Design a robot's left palm, one a year, for indoor use under a glove. Datum: wrist centre; z to the fingers, y out of the back, x to the thumb, in mm.

- Wrist cross: faces at y ±19, a 5 mm pivot along y at each, pin heads 7.5.
- Two M5 ball studs, along x from x ±14, at y 26, z 15; 1,050 N each, of which up to 800 N in all acts along y.
- Twelve leadscrew units on face z 39, at y ±7.8, x ±3.6, ±10.8, ±18: pockets 6 × 10.85 deep, 4 mm tails ending at z 25.
- Two 5.5 mm finger pivots along y, at z 85, x 10.5 and 31.5, through 8 mm.
- 5 mm shafts along z at x −21 and −10.5, y 0; levers above z 67 and 72.
- Thumb pin, 5 mm end, at x 27, y −20, on z 39.
- Return springs round thumb pin and first shaft.
- 2 mm cable sheath ending at x −35, y −28, z 57.4; 5 mm sheath pin at x 5.5, y −24.2.
- Glove pads at x ±38.
- Two nut sensors on face z 39, at y ±12.6; their 0.8 mm leads pass through the palm to z 25 at x 0, y ±16.

Nearly every feature is a bore or seat that must be true to the wrist. For one palm a casting would need a pattern and still all this machining, so I mill it from solid 7075.

A base block, 14 mm thick from z 25 to 39, holds the leadscrews. Their pockets leave a floor of 3.15 mm, with 4.4 mm holes for the tails, and walls of 1.2 mm between neighbours.

Two 6 mm lugs reach back to the wrist cross, 0.3 mm off its faces. The two studs can push with 2.1 kN together, so each lug takes about 1.05 kN on 5 × 6 mm, or 35 MPa. Bending is worse: 800 N along y, 25 mm from the root of the front lug, give 20,000 N mm / 84 mm³ = 238 MPa, about half of what 7075 bears. The back lug grows into the block that holds the studs, and a counterbore of 8.5 mm lets the pin's head down to it.

Forward of the base runs a web 8 mm thick. It is stepped so that the levers pass over it and the finger pivots still have material round them. A small post carries the outlying sheath seat.

The model, in FreeCAD:

```python
"""Palm left: the right palm, mirrored at the end. In the result x points away from the thumb, so the brief's x change sign; before the mirror, and in the hole table, they stand as given."""

import math
import FreeCAD as App
import Part
from FreeCAD import Vector

PITCH = {2: 0.4, 2.5: 0.45, 3: 0.5, 4: 0.7, 5: 0.8, 6: 1, 8: 1.25, 10: 1.5, 12: 1.75, 14: 2, 16: 2, 20: 2.5}
DOWN = Vector(0, 0, -1)
UP = Vector(0, 0, 1)


def sin(degrees):
    return math.sin(math.radians(degrees))


def cos(degrees):
    return math.cos(math.radians(degrees))


def outline(corners, z):
    """A face at height z through corners (u, v), or (u, v, fillet radius)."""
    points = [Vector(c[0], c[1], z) for c in corners]
    ends, arcs = [], []
    for i, corner in enumerate(corners):
        point = points[i]
        if len(corner) == 2:
            ends.append((point, point))
            arcs.append(None)
            continue
        radius = corner[2]
        before = (points[i - 1] - point).normalize()
        after = (points[(i + 1) % len(points)] - point).normalize()
        half = before.getAngle(after) / 2
        start = point + before * (radius / math.tan(half))
        end = point + after * (radius / math.tan(half))
        middle = point + (before + after).normalize() * (radius / math.sin(half) - radius)
        ends.append((start, end))
        arcs.append(Part.Arc(start, middle, end).toShape())
    edges = []
    for i, arc in enumerate(arcs):
        edges.append(Part.LineSegment(ends[i - 1][1], ends[i][0]).toShape())
        if arc:
            edges.append(arc)
    return Part.Face(Part.Wire(edges))


def drill(points, d, depth, direction=DOWN):
    """Holes from their mouths into the piece."""
    return [Part.makeCylinder(d / 2, depth, Vector(*p), direction) for p in points]


def tap(points, m, depth, direction):
    """Tapped holes; a blind one is drilled two pitches deeper."""
    return drill(points, m, depth, direction) + drill(points, tap_drill(m), depth + 2 * PITCH[m], direction)


def tap_drill(m):
    return round(m - PITCH[m], 2) if m < 4 else round(m - PITCH[m] + 0.01, 1)


SNUG = 0.02
RUN = 0.03
BALL_X = 22
BALL_Y = 26
BALL_Z = 15
BALL_STAND = 8
BALL_THREAD = 5
LUG = 6
LUG_END = 5.5
CUFF_Y = 19
PLAY = 0.3
PIVOT_D = 5
PIN_HEAD = 7.5
KNUCKLE_D = 5.5
KNUCKLE_END = 5
KNUCKLE_TAIL = 4.5
CUP_SHAFT = 5
PALM_Z, PALM_BASE, PALM_WEB = 25, 14, 8
PALM_FRONT = PALM_Z + PALM_BASE
FINGER_PITCH, KNUCKLE_Z, YOKE = 21, 98, 13
TENDON = 1
SHEATH = 2
SEAT_DEPTH = 2
TENDON_ROOM = 1.2
THUMB = (27, -20)
CUP_X = -FINGER_PITCH
CUP_Z = 67
CUP_LINK = 5
CUP_HUB = 4.5
PALM_EDGE, CUP_POST, CUP_HORN = -28, (6, 8, 21), (6, 9)  # CUP_HORN: the end of the first shaft's lever, its width and its reach down from z 67; the cable from the post's sheath pulls there
SWING_STOP = (5.5, -24.2)
STOP_D = 5
STOP_GRIP = 7
CUP_SEAT = Vector(-35, PALM_EDGE, CUP_Z - CUP_HORN[1] - TENDON_ROOM / 2)
THUMB_POSE = (55, 84, 22)
LEADSCREW_PITCH, LEADSCREW_Y = 7.2, 7.8  # close together, so that the flexible shafts that turn them run nearly straight through the wrist cross
LEADSCREWS = [((2.5 - k) * LEADSCREW_PITCH, y) for y in (LEADSCREW_Y, -LEADSCREW_Y) for k in range(6)]
SHELL_SPIGOT = 6
SCREW_COLLAR = 1.5
SCREW_TAIL = 4
COLLAR_WASHER = 0.5
THRUST = (3, 6, 2.8)
SCREW_POCKET = SHELL_SPIGOT + THRUST[2] + SCREW_COLLAR + COLLAR_WASHER + 0.05
SENSOR_HOLE_Y = 16

# A torsion spring whose two ends are bent along its axis. In the half-closed hand they stand opposite each other.
PIVOT_SPRING = {"radius": 3.75, "wire": 0.7, "pocket": 3.8}
SPRING_END = 1.5
PIVOT_POCKET = 8.5
CUP_POCKET = 9.8


def pivot_pocket(centre, z, anchor, d=PIVOT_POCKET):
    """Round a pivot in the palm, the seat of its return spring."""
    x, y = centre
    radius, pocket = PIVOT_SPRING["radius"], PIVOT_SPRING["pocket"]
    spring_end = (x + radius * cos(anchor), y + radius * sin(anchor), z - pocket)
    return drill([(x, y, z)], d, pocket) + drill([spring_end], PIVOT_SPRING["wire"] + 0.2, SPRING_END + 0.5)


def drill_point(mouth, d, depth, direction):
    """The cone at the end of a hole."""
    return Part.makeCone(d / 2 - 0.01, 0, 0.3 * d, mouth + direction * depth, direction)


def sheath_seat(mouth, wall, direction):
    """The seat that a sheath's end bears in, and the hole for its tendon."""
    return (drill([mouth], SHEATH + 0.05, SEAT_DEPTH, direction)
            + [drill_point(mouth, SHEATH + 0.05, SEAT_DEPTH, direction)]
            + drill([mouth], TENDON + 0.2, wall, direction))


def finger_x(k):
    """Index to little finger."""
    return (1.5 - k) * FINGER_PITCH


def make_palm_right():
    back, front, horn, crest = CUFF_Y + PLAY, -CUFF_Y - PLAY - LUG, BALL_X - BALL_STAND, BALL_Y + LUG_END
    base = outline([(-38, PALM_EDGE, 1.5), (34, PALM_EDGE, 6), (38, -10, 3), (38, 12, 3), (24, 17, 7.5), (horn, crest), (-horn, crest), (-24, 17, 7.5), (-38, 12, 3)], PALM_Z).extrude(Vector(0, 0, PALM_BASE))
    solids = [
        Part.makeBox(2 * horn, crest - back, PALM_Z + LUG_END, Vector(-horn, back, -LUG_END)),
        Part.makeBox(14, LUG, PALM_Z + LUG_END, Vector(-7, front, -LUG_END)),
    ]
    for start, end in ((CUP_X - 8, CUP_Z - 0.1), (CUP_X + CUP_HUB + 0.5, CUP_Z + CUP_LINK), (4, KNUCKLE_Z - YOKE + KNUCKLE_TAIL)):  # the web's steps: under the two shafts' levers, and round the finger pivots
        solids.append(Part.makeBox(37 - start, PALM_WEB, end - PALM_FRONT, Vector(start, -PALM_WEB / 2, PALM_FRONT)))
    left, right = CUP_SEAT.x - CUP_POST[0] / 2, CUP_SEAT.x + CUP_POST[0] / 2
    low, high = PALM_EDGE, PALM_EDGE + CUP_POST[1]
    post = outline([(left, low, 1.5), (right, low, 1.5), (right, high, 1.5), (left, high, 1.5)], PALM_FRONT)
    solids.append(post.extrude(Vector(0, 0, CUP_POST[2])))
    palm = base.multiFuse(solids).removeSplitter()

    holes = drill([(*SWING_STOP, PALM_FRONT)], STOP_D - SNUG, STOP_GRIP + 1.5)
    holes += sheath_seat(CUP_SEAT, CUP_POST[1], Vector(0, 1, 0))
    holes += drill([(0, crest, 0)], PIVOT_D, crest - front, Vector(0, -1, 0))
    holes += drill([(0, crest, 0)], PIN_HEAD + 1, crest - back - LUG, Vector(0, -1, 0))
    for side in (1, -1):
        holes += tap([(side * horn, BALL_Y, BALL_Z)], BALL_THREAD, 9, Vector(-side, 0, 0))
    holes += drill([(finger_x(k), PALM_WEB / 2, KNUCKLE_Z - YOKE) for k in (0, 1)], KNUCKLE_D, PALM_WEB, Vector(0, -1, 0))
    holes += drill([(*THUMB, PALM_Z)], KNUCKLE_END, PALM_BASE, UP)
    for x, z in ((CUP_X, CUP_Z), (finger_x(2), CUP_Z + CUP_LINK)):
        holes += drill([(x, 0, z)], CUP_SHAFT + RUN, z - PALM_Z)
    holes += pivot_pocket(THUMB, PALM_FRONT, 180 - THUMB_POSE[0])
    holes += pivot_pocket((CUP_X, 0), CUP_Z - 0.1, 0, CUP_POCKET)
    holes += drill([(x, y, PALM_FRONT) for x, y in LEADSCREWS], THRUST[1], SCREW_POCKET)
    holes += drill([(x, y, PALM_Z) for x, y in LEADSCREWS], SCREW_TAIL + 0.4, PALM_BASE - SCREW_POCKET, UP)
    holes += drill([(0, SENSOR_HOLE_Y, PALM_FRONT), (0, -SENSOR_HOLE_Y, PALM_FRONT)], 2.5, PALM_BASE)
    for hole in holes:
        palm = palm.cut(hole)
    return palm.removeSplitter()


piece = make_palm_right()

result = piece.mirror(Vector(0, 0, 0), Vector(1, 0, 0))
Part.show(result)
```
